A gripper jaw swings through 54° on this part, twice per sack, 400 sacks an hour.

Both halves are alike. In mm from mid-length:
- 110.5 to 122.5: ball bearing, 25 x 47 x 12, in a fixed block
- 122.5 to 160: loose spacer tube
- 160 to 180: jaw lever, bore 25, with a keyway for a key of 8 x 7 x 18
- beyond 180: a 6 mm cap with an 11 mm hole on the axis, which must pull lever, tube and bearing ring together

A cylinder pulls on one lever with 1,750 N, 188.2 from mid-length. It holds the jaw shut with 157 N m, of which half must reach the other lever. Both levers must stand at the same angle. Dusty, no lubrication. 400 a year.

The bearing next to the cylinder decides the diameter. 1,750 N on an overhang of 71.7 mm bends the shaft by 125 N m; at 25 mm that is 82 MPa. The 79 N m for the other lever add 26 MPa of torsion. C45 takes both without heat treatment.

Between the bearings the shaft is 30 mm, which gives each inner ring a shoulder 2.5 high. Ring, tube and lever are stacked against it, and the cap draws them up with an M10 screw in the shaft's tapped end. For this the shaft is 359 long and ends 0.5 short of each lever's face, so the cap presses on the lever and not on the shaft.

Both keyways are 4 deep and milled from the same side in one setting, so the levers line up. Each lies wholly inside its lever. The rest is turned, and zinc plated against dust and damp.

The part in build123d (millimetres):

```python
"""Jaw shaft."""

from collections import namedtuple
from math import asin, atan2, cos, dist, pi, radians, sin, tan
from build123d import *

LEAD_IN = 0.8
DOWEL_FLOAT = 1
PITCH = {3: 0.5, 4: 0.7, 5: 0.8, 6: 1, 8: 1.25, 10: 1.5, 12: 1.75, 16: 2, 20: 2.5, 24: 3}
POINT_ANGLE = 118
O_DEPTH = 2.5
O_GROOVE = 4
RAIL_W = 45
RAIL_Y = 100
JAW_SHAFT = 25
JAW_BEARING = (25, 47, 12)
LEVER_Y = 170
LEVER_T = 20
JAW_KEY = (8, 7, 18)
X = (1, 0, 0)
Y = (0, 1, 0)
BOTH = (1, -1)
Eye = namedtuple("Eye", "x y r")


def outline(*nodes):
    """A face bounded anticlockwise by corners (x, y), rounded corners (x, y, radius) and Eyes, which it wraps."""
    wraps = [n.r if isinstance(n, Eye) else 0 for n in nodes]
    headings = []
    for k, a in enumerate(nodes):
        j = (k + 1) % len(nodes)
        b = nodes[j]
        headings.append(atan2(b[1] - a[1], b[0] - a[0]) - asin((wraps[j] - wraps[k]) / dist(a[:2], b[:2])))
    unit = lambda angle: Vector(cos(angle), sin(angle))
    bends = []
    for k, n in enumerate(nodes):
        here, come, go = Vector(n[0], n[1]), headings[k - 1], headings[k]
        if isinstance(n, Eye):
            turn = (go - come) % (2 * pi)
            bends.append([here + unit(come - pi / 2 + turn * t) * n.r for t in (0, 0.5, 1)])
        elif len(n) == 3:
            turn = (go - come + pi) % (2 * pi) - pi
            r = n[2] if turn > 0 else -n[2]
            centre = here - unit(come) * r * tan(turn / 2) + unit(come + pi / 2) * r
            bends.append([centre + unit(come - pi / 2 + turn * t) * r for t in (0, 0.5, 1)])
        else:
            bends.append([here])
    edges = []
    for k, bend in enumerate(bends):
        edges.append(Edge.make_line(bends[k - 1][-1], bend[0]))
        if len(bend) == 3:
            edges.append(Edge.make_three_point_arc(*bend))
    return Face(Wire(edges))


def oblong(w, h, r, centre=(0, 0)):
    return outline(*[(centre[0] + i * w / 2, centre[1] + j * h / 2, r) for i, j in ((1, -1), (1, 1), (-1, 1), (-1, -1))])


def slot(a, b, width):
    return outline(Eye(*a, width / 2), Eye(*b, width / 2))


def slab(face, z0, z1, draft=0, edge=0, at=Location()):
    """The face raised from z0 to z1, narrowing by the draft, with its far edge rounded."""
    with BuildPart(mode=Mode.PRIVATE) as p:
        extrude(Pos(0, 0, z0) * face, abs(z1 - z0), dir=(0, 0, z1 - z0))
        if draft:
            walls = [f for f in p.faces() if abs(f.normal_at().Z) < 0.5]
            add(p.solid().draft(walls, Plane((0, 0, z0), z_dir=(0, 0, z1 - z0)), draft), mode=Mode.REPLACE)
        if edge:
            fillet(p.faces().sort_by(Axis.Z)[-1 if z1 > z0 else 0].edges(), edge)
    return p.solid().moved(at)


def chamfered(profile):
    """The points of a turned profile; a third number breaks that corner."""
    points = []
    for k, p in enumerate(profile):
        for q in (profile[k - 1], profile[(k + 1) % len(profile)]) if len(p) == 3 else (p,):
            t = p[2] / dist(p[:2], q[:2]) if len(p) == 3 else 0
            points.append((p[0] + (q[0] - p[0]) * t, p[1] + (q[1] - p[1]) * t))
    return points


def half_section(profile):
    """The face that is revolved about z, from (radius, z) corners."""
    return Face(Wire.make_polygon([(r, 0, z) for r, z in chamfered(profile)]))


Cut = namedtuple("Cut", "kind at out d depth hole pitch fit along", defaults=(0, 0, "H7", None))


def slot_face(cut):
    return Plane(cut.at, cut.along, cut.out) * slot((-DOWEL_FLOAT, 0), (DOWEL_FLOAT, 0), cut.d)


def tapped(at, out, m, depth, fine=0):
    return Cut("tap", at, out, m, depth, pitch=fine or PITCH[m])


def pilot_hole(cut):
    """Diameter and full depth of the drilling for a hole."""
    if cut.kind == "tap":
        return round(cut.d - cut.pitch, 1), cut.depth + 3 * cut.pitch
    return (cut.d - 0.2, cut.depth + 0.6) if cut.kind == "ream" else (cut.d, cut.depth)


def across(out):
    """The x axis of a face."""
    return Y if abs(out[0]) > 0.9 else X


def cutter_room(cut):
    """What a feature takes away."""
    if cut.kind == "flat":
        w, h, angle = cut.d
        return slab(oblong(w, h, 10), 0, cut.depth + 1, at=Location(Plane(cut.at, across(cut.out), cut.out)) * Rot(0, 0, angle))
    if cut.kind == "slot":
        return Solid.extrude(slot_face(cut), Vector(cut.out) * -cut.depth)
    r = cut.d / 2
    if cut.kind in ("face", "spot"):
        profile = [(0, 0), (r, 0), (r, cut.depth + 1), (0, cut.depth + 1)]
    elif cut.kind == "groove":
        profile = [(0, 0), (r, 0), (r, cut.depth), (0, cut.depth)]
    elif cut.kind == "recess":
        profile = [(0, -cut.depth), (r, -cut.depth), (r, 1), (0, 1)]
    elif cut.kind == "bore":
        profile = [(0, -cut.depth), (r, -cut.depth), (r, -LEAD_IN), (r + LEAD_IN, 0), (0, 0)]
    else:
        d, depth = pilot_hole(cut)
        full = depth if cut.kind == "ream" else cut.depth
        step = [(d / 2, -full), (r, -full)] if d < cut.d else []
        profile = [(0, -depth - d / 2 / tan(radians(POINT_ANGLE / 2))), (d / 2, -depth), *step, (r, 2), (0, 2)]
    return Solid.revolve(half_section(profile), 360, Axis.Z).moved(Location(Plane(cut.at, z_dir=cut.out)))


def machine(cuts):
    add([cutter_room(cut) for cut in cuts], mode=Mode.SUBTRACT)


Turned = namedtuple("Turned", "outside inside thread cuts seal", defaults=((), None, (), None))


def turned(piece):
    bore = list(piece.inside) or [(0, piece.outside[0][1]), (0, piece.outside[-1][1])]
    with BuildPart() as p:
        revolve(half_section([*piece.outside, *bore[::-1]]), Axis.Z)
        if piece.seal:
            add(o_ring_groove(*piece.seal), mode=Mode.SUBTRACT)
        if piece.cuts:
            machine(piece.cuts)
    return p.part


RAIL_EDGE = RAIL_Y + RAIL_W / 2
BEARING_OUT, SHAFT_END = RAIL_EDGE, LEVER_Y + LEVER_T / 2 - 0.5
JAW_SHAFT_TURNED = Turned([(JAW_SHAFT / 2, -SHAFT_END, 1), (JAW_SHAFT / 2, JAW_BEARING[2] - BEARING_OUT), (15, JAW_BEARING[2] - BEARING_OUT),
                           (15, BEARING_OUT - JAW_BEARING[2]), (JAW_SHAFT / 2, BEARING_OUT - JAW_BEARING[2]), (JAW_SHAFT / 2, SHAFT_END, 1)],
                          cuts=[tapped((0, 0, s * SHAFT_END), (0, 0, s), 10, 22) for s in BOTH])
KEY_FLOOR, KEY_Y = JAW_SHAFT / 2 - 4, LEVER_Y - 0.8


def spun(*profile):
    with BuildPart() as p:
        revolve(half_section(profile), Axis.Z)
    return p.part


def annulus(bore, outside, z0, z1):
    return spun((bore / 2, z0), (outside / 2, z0), (outside / 2, z1), (bore / 2, z1))


def o_ring_groove(d, z):
    return annulus(d - 2 * O_DEPTH, d + 1, z - O_GROOVE / 2, z + O_GROOVE / 2)


with BuildPart() as p:
    add(turned(JAW_SHAFT_TURNED))
    with BuildSketch(Plane.YZ.offset(KEY_FLOOR)):
        with Locations((0, KEY_Y), (0, -KEY_Y)):
            SlotOverall(JAW_KEY[2], JAW_KEY[0], rotation=90)
    extrude(amount=10, mode=Mode.SUBTRACT)

result = p.part
```
